Behind a generator's drive bearing, this part keeps the bearing in its seat and the grease out of the machine. One per machine, 300 a year. Lengths are from the bearing hub's inner face, positive toward the bearing.

- Hub face 192 mm across, seat bore 150.02 mm.
- The bearing's outer ring, 150 mm across, begins at +4. An outer cap locates its other side. Both caps must seat fully on the hub.
- Four M8 bolts at radius 86 mm come through the hub and stand 10 mm out of its face.
- A shaft collar of 82 mm turns inside, at up to 1,100 rpm.
- The rotor's hub begins at -29, and its rim surrounds the part at a radius of 109 mm.
- During assembly the machine stands on its rear end, and the 34 kg rotor hangs on this part. In service it reaches 145 °C.

330 N of rotor weight is little, so threads and fits set the sizes. The cap is turned from 6061 billet; a casting would need the same faces turned anyway.

The flange is 191 mm across, just inside the hub's edge, and 12 mm thick. It is tapped M8 right through, so each bolt engages for 10 mm, and no nuts have to be held inside the machine.

A spigot of 149.9 mm enters the seat by 3.8 mm. The bearing begins at 4, so 0.2 mm stays free and both flanges can close on the hub. The spigot touches only the outer ring, with a land 7 mm wide; inside it the cap is recessed, clear of the inner ring and shield.

The bore of 84 mm leaves 1 mm round the collar. Nothing rubs at any speed, and the narrow gap holds the grease back. The rim's edges are broken by 0.5 to 1 mm.

The part in CadQuery (millimetres):

```python
"""Inner cap."""

import cadquery as cq

HOUSING_LENGTH = 226
DRIVE_JOINT = HOUSING_LENGTH / 2
LEAD_IN = 1
BROKEN = 0.5
DRIVE_BEARING = (70, 150, 35, 95.6)  # ISO 15 size 6314, located
DRIVE_BEARING_X = 93
DRIVE_HUB_IN = -24
INNER_CAP_D = 191
CAP_PLAY = 0.1
CAP_LAND = 7
CAP_FILLET = 2
INNER_CAP_FLANGE = 12
CAP_BOLTS, CAP_BOLT_R, CAP_BOLT_START = 4, 86, 45
CAP_BOLT_D = 8
END_PLAY = 0.2  # it lets both caps seat on the hub; a spring behind the shaft's rear bearing holds this one against the outer cap
COLLAR_D = 82

CAP_SPIGOT_R = (DRIVE_BEARING[1] - CAP_PLAY) / 2
CAP_RECESS_R = DRIVE_BEARING[1] / 2 - CAP_LAND
INNER_CAP_X = DRIVE_JOINT + DRIVE_HUB_IN
INNER_CAP_SPIGOT = DRIVE_BEARING_X - END_PLAY - INNER_CAP_X

rim, bore, back = INNER_CAP_D / 2, COLLAR_D / 2 + 1, -INNER_CAP_FLANGE

cap = (
    cq.Workplane("XZ")
    # the land that locates the bearing's outer ring, to the flange's edge
    .moveTo(CAP_SPIGOT_R - BROKEN, INNER_CAP_SPIGOT)
    .lineTo(CAP_SPIGOT_R, INNER_CAP_SPIGOT - BROKEN)
    .lineTo(CAP_SPIGOT_R, 0)
    .lineTo(rim - BROKEN, 0)
    .lineTo(rim, -BROKEN)
    # back edge
    .lineTo(rim, back + LEAD_IN)
    .lineTo(rim - LEAD_IN, back)
    # bore's mouth
    .lineTo(bore + BROKEN, back)
    .lineTo(bore, back + BROKEN)
    # recess
    .lineTo(bore, -BROKEN)
    .lineTo(bore + BROKEN, 0)
    .lineTo(CAP_RECESS_R - CAP_FILLET, 0)
    .tangentArcPoint((CAP_FILLET, CAP_FILLET), relative=True)
    .lineTo(CAP_RECESS_R, INNER_CAP_SPIGOT)
    .close()
    .revolve(360, (0, 0, 0), (0, 1, 0))
)

result = (
    cap.copyWorkplane(cq.Workplane("XY"))
    .polarArray(CAP_BOLT_R, CAP_BOLT_START, 360, CAP_BOLTS)
    .hole(CAP_BOLT_D)
)
```
